One of the five blocking pieces in a fuel cap's lock; this one answers to an uncut place on the key. Take the plug's axis as origin, with y along the piece's travel.

It slides in a slot of the plug, 5.3 wide and 1.4 thick. The housing's bore has a radius of 6.3 here, with grooves 5.4 wide that reach 7.6 from the axis toward +y and 7.5 toward −y. A spring 2 across, 3.6 to one side of the axis, pushes it toward +y; with no key in, the spring's end is at y = 3.0. The spring lies in a round pocket of the plug, 2.5 across and open toward +y, which cuts into the slot's side and leaves room for an arm. Without a key the piece must stand 1.4 out and block the plug. The key, 1.9 thick and 6.2 wide, is centred with 0.08 of play and must draw it flush.

The key's tip must not catch on it. Dry, with some damp; 30,000 a year.

A flat piece with one hole is a stamping. Brass strip 1.21 mm thick doesn't rust and punches well. The window is pierced first and the outline blanked round it.

The window is 2.7 mm wide, so a 1.9 mm key can't catch its sides. Its working edge lies at y = −3.06. The key's edge at −3.1 presses there and draws the wafer flush, allowing for half the key's play.

The ends reach 6.2 mm from the axis and follow the bore. Their corners are nearly square, and at rest they overlap the bore's wall by 1.3 mm.

An arm at one side, with its lower face at y = 1.6, takes the spring. The strips beside the window are 1.15 mm wide, close to the strip's thickness, which a punch can still cut cleanly.

The part in OpenSCAD (millimetres):

```openscad
// Wafer 1.

$fn = 96;

WAFER_T = 1.21;
WAFER_W = 5;
WAFER_R = 6.2;
WAFER_ARM = 1.6;
WINDOW_W = 2.7;
BLADE_Y = 3.1;
CUT_STEP = 0.4;
KEYWAY_Y = BLADE_Y + 0.08;

// The arc that rounds corner p on the way from a to b.
function fillet(a, p, b, radius) =
    let (
        d = (p - a) / norm(p - a),
        e = (b - p) / norm(b - p),
        turn = atan2(cross(d, e), d * e),
        start = atan2(d.y, d.x) - 90 * sign(turn),
        centre = p - d * radius * tan(abs(turn) / 2) - radius * [cos(start), sin(start)],
        steps = ceil($fn * abs(turn) / 360)
    )
    [for (i = [0 : steps])
        let (angle = start + turn * i / steps)
        centre + radius * [cos(angle), sin(angle)]];

// A polygon; a corner's third number is its radius.
module outline(corners) {
    n = len(corners);
    xy = [for (c = corners) [c[0], c[1]]];
    polygon([
        for (i = [0 : n - 1])
            each fillet(xy[(i + n - 1) % n], xy[i], xy[(i + 1) % n], corners[i][2])
    ]);
}

// The ends follow the bore, and their square corners catch in its grooves.
function wafer_corners() =
    let (half = WAFER_W / 2, tip = WAFER_R - 0.5)
    [
        [-half, -tip, 0.2],
        [-0.6, -WAFER_R, 3],
        [0.6, -WAFER_R, 3],
        [half, -tip, 0.2],
        [half, WAFER_ARM, 0.15],
        [4.55, WAFER_ARM, 0.3],
        [4.55, WAFER_ARM + 1.4, 0.8],
        [half, WAFER_ARM + 1.4, 0.3],
        [half, tip, 0.2],
        [0.6, WAFER_R, 3],
        [-0.6, WAFER_R, 3],
        [-half, tip, 0.2],
    ];

// Wider than the keyway, so that the key's tip can't catch its sides; its edge allows for the key's play.
function wafer_window(depth) =
    let (
        half = WINDOW_W / 2,
        edge = (depth - 1) * CUT_STEP - BLADE_Y + (KEYWAY_Y - BLADE_Y) / 2,
        top = edge + 2 * BLADE_Y + 0.3
    )
    [[-half, edge, 0.2], [half, edge, 0.2], [half, top, 0.2], [-half, top, 0.2]];

// A key cut to this depth draws the wafer flush with the plug
module make_wafer(depth) {
    linear_extrude(height = WAFER_T, center = true)
        difference() {
            outline(wafer_corners());
            outline(wafer_window(depth));
        }
}

make_wafer(1);
```
